Design the cover that protects a pocket compass's glass. Its mouth plane is z = 0, centred on the case, with the hinge toward +y. It shuts on a case rim 76 mm in outside diameter. Inside stands a bezel 74.2 mm across with its round crest at z = 4.5, and round the bezel runs a groove 0.2 mm deep from z = 1.3 to 3.3, free for use as a catch. The hinge pin is 1.7 mm, along x at y = 39.5, z = -1.43, with 6.9 mm free between the case's knuckles, where the case's wall is cut down to z = -2. The box allows 9 mm above the mouth plane. The lid must open 180 degrees or more, hold itself part open against its own weight, stay shut in a pocket and release with at most 12 N at the edge. It should look like an aged instrument and leave the needle undisturbed. Yearly need: 20,000.

I draw the lid from 0.6 mm C260 brass, which is non-magnetic, light and springy enough to be its own catch. At the skirt the lid is 5.3 mm high, so its top clears the bezel's crest by 0.2 mm; the skirt clears the bezel's wall by 0.3 mm. The top is crowned by 0.6 mm so that it doesn't pop in and out under a thumb.

Opposite the hinge, two round dimples 10 degrees apart reach 0.13 mm inside the bezel's outer wall. The skirt springs by slightly more than that as they pass the crest. In the groove 0.03 mm of spring remains to keep the lid shut. They are struck after fitting, so that each pair suits its bezel; I expect 3 to 10 N to open.

A 6.6 mm tab of the skirt curls 290 degrees round the pin, with a bore 0.03 mm under the pin's size. The lid weighs about 29 g, so this friction must exceed 0.28 N x 39.5 mm = 11 N mm.

CAD program (CadQuery, mm):

```python
"""Lid."""

from math import asin, atan2, cos, degrees, hypot, pi, radians, sin
import cadquery as cq

CASE_D = 76
LID_H = 5.3
LID_T = 0.6
LID_CORNER = 1.8
LID_CROWN = 0.6
DIMPLE_R, DIMPLE_Z, DIMPLE_SPREAD = 1.2, 2.7, 10
DIMPLE_GRIP = 0.13
BEZEL_D = 74.2
KNUCKLE_L = 6.6
CURL = 290
PIN_D = 1.7
CURL_BORE = PIN_D - 0.03
CURL_R, CURL_MID = CURL_BORE / 2 + LID_T, (CURL_BORE + LID_T) / 2
HINGE_Y = 39.5
TAB_REACH = HINGE_Y - (CASE_D - LID_T) / 2
TAB_LEAN = degrees(atan2(TAB_REACH, CURL_R) - asin(CURL_MID / hypot(TAB_REACH, CURL_R)))


def drum(diameter, height, corner, crown):
    """Form of a drawn cup: mouth on z = 0, closed end up."""
    r = diameter / 2
    dome_r = (r**2 + crown**2) / (2 * crown)
    dome_z = height + crown - dome_r
    # The corner arc meets the dome at this angle from the axis
    meet = asin((r - corner) / (dome_r - corner))
    corner_z = dome_z + (dome_r - corner) * cos(meet)
    mid = (meet + pi / 2) / 2
    return (
        cq.Workplane("XZ")
        .moveTo(0, 0)
        .lineTo(r, 0)
        .lineTo(r, corner_z)
        .threePointArc(
            (r - corner + corner * sin(mid), corner_z + corner * cos(mid)),
            (dome_r * sin(meet), dome_z + dome_r * cos(meet)),
        )
        .threePointArc(
            (dome_r * sin(meet / 2), dome_z + dome_r * cos(meet / 2)),
            (0, height + crown),
        )
        .close()
        .revolve(360, (0, 0, 0), (0, 1, 0))
    )


def curl(start, sweep, length):
    """A knuckle about the hinge pin, parallel to the x axis."""

    def at(r, angle):
        return r * cos(radians(angle)), r * sin(radians(angle))

    inner, outer = CURL_BORE / 2, CURL_R
    middle, end = start + sweep / 2, start + sweep
    return (
        cq.Workplane("YZ", origin=(0, HINGE_Y, -CURL_R))
        .moveTo(*at(outer, start))
        .threePointArc(at(outer, middle), at(outer, end))
        .lineTo(*at(inner, end))
        .threePointArc(at(inner, middle), at(inner, start))
        .close()
        .extrude(length / 2, both=True)
    )


def lid_cup():
    return drum(CASE_D, LID_H, LID_CORNER, LID_CROWN).cut(
        drum(CASE_D - 2 * LID_T, LID_H - LID_T, LID_CORNER - LID_T, LID_CROWN)
    )


def tab():
    """The part of the lid's rim that runs on as the middle knuckle."""
    x = KNUCKLE_L / 2
    outer = CASE_D / 2
    inner = outer - LID_T
    y_inner, y_outer = (inner**2 - x**2) ** 0.5, (outer**2 - x**2) ** 0.5
    return (
        cq.Workplane("XY")
        .moveTo(-x, y_inner)
        .threePointArc((0, inner), (x, y_inner))
        .lineTo(x, y_outer)
        .threePointArc((0, outer), (-x, y_outer))
        .close()
        .transformed(rotate=(TAB_LEAN, 0, 0), offset=(0, HINGE_Y, -CURL_R))
        .moveTo(0, -CURL_MID)
        .rect(KNUCKLE_L, LID_T)
        .loft(ruled=True)
    )


lid = lid_cup().union(tab()).union(curl(180 + TAB_LEAN, CURL, KNUCKLE_L))

# Two dimples hold the lid shut; their round flanks lead over the bezel's crest and out of its groove.
dimple = cq.Workplane("ZX", origin=(0, -(BEZEL_D / 2 - DIMPLE_GRIP + LID_T + DIMPLE_R), DIMPLE_Z))
bump = dimple.sphere(DIMPLE_R + LID_T, angle1=40)
hollow = dimple.sphere(DIMPLE_R)
for side in (-1, 1):
    turn = ((0, 0, 0), (0, 0, 1), side * DIMPLE_SPREAD / 2)
    lid = lid.union(bump.rotate(*turn)).cut(hollow.rotate(*turn))

result = lid
```
